- Carries one motor of a four-rotor drone and ties it to the body. Distances run along the arm from the motor axis.
- Motor: four M3 screws on a 16 mm circle, at 45° to the arm; its shaft end needs a 6.5 mm hole.
- Body: two plates grip the root, with M3 screws at 81.5 and 97 mm inboard. The arms meet in pairs at the centre line, 104.4 mm inboard, each at 30.5° to the cross axis.
- A centre block stands beside the root. From 90 mm inwards nothing may lie more than 4.2 mm off the arm's axis, and the arm must slide out lengthwise.
- A soft tip guard hooks in with a 2 mm peg, 18.1 mm outboard.
- Thrust is 16 N upwards; a crash knock is 100 N.
- 80,000 a year, one pattern for all four corners. The shop can't cut carbon or glass-epoxy sheet.

Bending at the outer root screw governs. The section there is 11.2 mm wide less a 3.2 mm hole, and 5 mm thick, so thrust gives 16 x 81.5 / 33.3 = 39 MPa. Routed phenolic laminate bears that. The 100 N knock gives 244 MPa, which it doesn't: phenolic laminate breaks at about 100 to 150 MPa, so a laminate arm snaps at a knock of some 40 to 60 N. It will do for a trial assembly but must not fly. The arms are therefore bought in ready cut, from 5 mm woven carbon and epoxy sheet with one of its two fibre directions along the arm. That sheet breaks at about 600 MPa, some 2.5 times what the knock gives.

The root narrows to 8.2 mm over its last 15 mm, so it slides past the centre block, and ends in a symmetrical point that meets its neighbour. Because the arm is the same on both sides of its axis, one pattern fits every corner.

The pad widens to about 22 mm round the motor. Its four screw holes are radial slots, 4.3 x 3.2 mm, which forgive small errors in the circle. Windows lighten the pad and neck, where bending is under a fifth of that at the root. The tip window's rounded end, 19.2 mm out, catches the guard's peg.

CAD program (CadQuery, mm):

```python
"""Arm."""

import math
import cadquery as cq

MOTOR_X = 90
ARM_ANGLE = 30.5
COS, SIN = math.cos(math.radians(ARM_ANGLE)), math.sin(math.radians(ARM_ANGLE))
ARM_LENGTH = MOTOR_X / COS
ARM_T = 5  # woven carbon and epoxy sheet, bought in ready cut, with fibres along x
M3_CLEAR = 3.2
PLAY = 0.1
EDGE = 0.3
ARM_HALF = 5.6
MOTOR_PCD, MOTOR_SLOT, SHAFT_RELIEF = 16, 4.3, 6.5  # 16 x 16 M3 motor face of a 2207 or 2306 motor
OUTER_BOLT, INNER_BOLT = 23, 7.5  # from the root's point
TONGUE_HALF, TONGUE, TONGUE_RAMP = 4.1, 15, 4  # with its two screws out, the mitred root slides out along the centre block
ROOT_X, ROOT_SHOULDER = PLAY / 2 - ARM_LENGTH, TONGUE_HALF * SIN / COS
ARM_TIP = [(7, 11, 1.5), (13, 6.6, 20), (23, 2.4, 2)]
MOTOR_PAD = [(-7, 11.2, 1.5), (0, 8.6, 12), *ARM_TIP]
ARM_SHAFT = [(ROOT_X, 0, 1.5), (ROOT_X + ROOT_SHOULDER, TONGUE_HALF, 1.5), (ROOT_X + TONGUE, TONGUE_HALF, 4), (ROOT_X + TONGUE + TONGUE_RAMP, ARM_HALF, 4), (-13.5, ARM_HALF, 7)]
TIP_WINDOW = [(8.2, 1.7, 1.2), (11.8, 4.1, 1.2), (21, 0, 1.2)]
NECK_WINDOW = [(-14.8, 0, 0.9), (-8.2, 3.1, 0.9)]
SIDE_WINDOW = [(0, 4.9, 2), (5, 7.3, 0.85)]


def across_y(half):
    """The corners of an outline that is symmetric about the y axis, from its +x half."""
    return [*half, *[(-x, y, r) for x, y, r in reversed(half) if x]]


def across_x(half):
    return [*half, *[(x, -y, r) for x, y, r in reversed(half) if y]]


def outline(corners):
    """A sketch from corners (x, y, radius)."""
    if sum(a[0] * b[1] - b[0] * a[1] for a, b in zip(corners, [*corners[1:], corners[0]])) < 0:
        corners = corners[::-1]
    points = [corner[:2] for corner in corners]
    sketch = cq.Sketch().polygon([*points, points[0]])
    for x, y, radius in corners:
        sketch.reset().vertices(cq.selectors.NearestToPointSelector((x, y, 0))).fillet(radius)
    return sketch.reset()


def plate(corners):
    return cq.Workplane("XY").placeSketch(outline(corners)).extrude(ARM_T)


motor_slots = (
    cq.Workplane("XY")
    .polarArray(MOTOR_PCD / 2, 45, 360, 4)
    .slot2D(MOTOR_SLOT, M3_CLEAR)
    .extrude(ARM_T)
)
shaft_relief = cq.Workplane("XY").circle(SHAFT_RELIEF / 2).extrude(ARM_T)
root_holes = (
    cq.Workplane("XY")
    .pushPoints([(OUTER_BOLT - ARM_LENGTH, 0), (INNER_BOLT - ARM_LENGTH, 0)])
    .circle(M3_CLEAR / 2)
    .extrude(ARM_T)
)
side_window = plate(across_y(SIDE_WINDOW))

result = (
    plate(across_x(ARM_SHAFT + MOTOR_PAD))
    .faces(">Z")
    .edges()
    .chamfer(EDGE)
    .cut(plate(across_x(TIP_WINDOW)))
    .cut(plate(across_x(NECK_WINDOW)))
    .cut(side_window)
    .cut(side_window.mirror("XZ"))
    .cut(motor_slots)
    .cut(shaft_relief)
    .cut(root_holes)
)
```
